This flange joins a turbomolecular pump to its vacuum chamber. Depths are in mm below the inlet face.

- Chamber: JIS VG150, 235 across, 12 thick, eight 12 mm holes on a 210 circle, seal groove 175 to 185, 3 deep.
- Casing: 304 tube, 156 outside and 150 inside, starting 20 deep, joined leak-tight for good.
- Stator stack: its top ring is 149.6 across up to 17 deep, then 143.94 up to 15, with a 138 bore. An O-ring of 2 mm cord, 144 inside, lies on the step. Squeeze it 25% (estimated 3.7 N/mm) to hold the stack, which may lift 0.2 at most.
- Screen: 141.5 across, 0.4 thick, underside 8 deep, kept by a sprung ring of 2 mm wire.
- A rotor crash passes 6.5 kNm.
- High vacuum inside; baked at 120 °C.
- 600 a year.

The flange has to seal, clamp the stators and carry the screen, all on one axis. I turn it from 304, which welds to the tube and needs no coating in vacuum. A socket 1 mm deep and 156.1 mm across locates the tube. The inner steps are bored after welding, since the weld would pull them out of true.

The 150 mm bore ends 15.5 mm down, 1.5 mm above the stack's step. That squeezes the 2 mm cord by 25%, and 3.7 N/mm over π × 146 mm gives 1.7 kN. A 144.4 mm recess ends at 14.8 mm, so the stack meets steel after lifting 0.2 mm.

Where the bore narrows from 142 to 138 mm, a ledge supports the screen by 1.75 mm all round. Just above it, a groove 143 mm across takes the wire ring.

In a crash each chamber bolt carries 6,500 / (8 × 0.105) = 7.7 kN, spread over the full 12 mm of thickness.

The model, in build123d:

```python
"""Inlet flange. Its step presses an O-ring on the top spacer, which holds the stack with some 1.7 kN; its shoulder is the stack's stop."""

from collections import namedtuple
from itertools import accumulate
from math import cos, radians, sin
from build123d import *

HEIGHT = 200
EDGE = 0.5
INLET_D, INLET_T, INLET_BORE, INLET_NECK = 235, 12, 142, 8
INLET_HOLE, INLET_GROOVE, INLET_GROOVE_H = 12, (175, 185), 3
CASING_D = 156
CASING_BORE = 150
NECK_D, TUBE_SEAT_D, TUBE_SEAT_H = 160, CASING_D + 0.1, 1
NECK_Z = HEIGHT - INLET_T - INLET_NECK
SCREEN_Z = 192
SCREEN_T = 0.4
RING_WIRE = 2
RING_GROOVE_D = 143
INLET_HOLES = (210, 8, 22.5)
STACK_Z = 67
PORT_GROOVE_H = 1.5
Stage = namedtuple("Stage", "name drum root row_h blades angle thick stator_h vanes lean hub sheet neck")
LOW = Stage("Lower", 84, 108, 2.5, 48, 20, 0.6, 2.5, 28, 24, 108, 0.6, 2.4)
MID = Stage("Middle", 84, 92, 4.5, 36, 30, 0.9, 3.5, 24, 30, 92, 0.6, 2.4)
TOP = Stage("Upper", 58, 62, 8, 20, 35, 0.8, 6, 17, 35, 66, 1, 3)
STAGES = [LOW] * 8 + [MID] * 3 + [TOP] * 2
ROW_GAP = 1
STACK_PLAY = 0.2
SPACER_BORE = 138
SPACER_STEP_D = 144
SPACER_STEP = 2
*STATOR_Z, SHOULDER_Z = accumulate((s.stator_h + s.row_h + 2 * ROW_GAP for s in STAGES), initial=STACK_Z)
UPWARD = (Align.CENTER, Align.CENTER, Align.MIN)


def polar(r, angle, z=0):
    return (r * cos(radians(angle)), r * sin(radians(angle)), z)


def places(circle, z=0):
    d, count, first = circle
    return [polar(d / 2, first + 360 * k / count, z) for k in range(count)]


def boss(d, z0, z1, mode=Mode.ADD):
    with Locations((0, 0, min(z0, z1))):
        Cylinder(d / 2, abs(z1 - z0), align=UPWARD, mode=mode)


def bore(d, z0, z1):
    boss(d, z0, z1, Mode.SUBTRACT)


def groove(inside, outside, z0, z1):
    with Locations((0, 0, z0)):
        add(ring(inside, outside, z1 - z0), mode=Mode.SUBTRACT)


def holes(circle, d, z0, z1):
    with Locations(*places(circle)):
        bore(d, z0, z1)


def rims(part, *circles):
    """The round edges about the axis with these diameters and heights."""
    return [e for e in part.edges().filter_by(GeomType.CIRCLE) for d, z in circles
            if abs(e.radius - d / 2) < 1e-4 and (e.arc_center - Vector(0, 0, z)).length < 1e-4]


def ring(inside, outside, height):
    with BuildPart() as part:
        with BuildSketch():
            Circle(outside / 2)
            Circle(inside / 2, mode=Mode.SUBTRACT)
        extrude(amount=height)
    return part.part


neck, shoulder, ledge = NECK_Z - HEIGHT, SHOULDER_Z - HEIGHT, SCREEN_Z - HEIGHT
with BuildPart() as part:
    boss(INLET_D, -INLET_T, 0)
    boss(NECK_D, neck - TUBE_SEAT_H, -INLET_T)  # weld neck
    bore(TUBE_SEAT_D, neck - TUBE_SEAT_H, neck)
    bore(SPACER_BORE, neck, 0)
    bore(INLET_BORE, ledge, 0)
    bore(RING_GROOVE_D, ledge + SCREEN_T, ledge + SCREEN_T + RING_WIRE)
    bore(SPACER_STEP_D + 2 * STACK_PLAY, neck, shoulder + STACK_PLAY)
    bore(CASING_BORE, neck, shoulder - SPACER_STEP + PORT_GROOVE_H)
    chamfer(rims(part, (INLET_D, 0), (INLET_D, -INLET_T), (INLET_BORE, 0)), EDGE)
    groove(*INLET_GROOVE, -INLET_GROOVE_H, 0)
    holes(INLET_HOLES, INLET_HOLE, -INLET_T, 0)

result = part.part
```
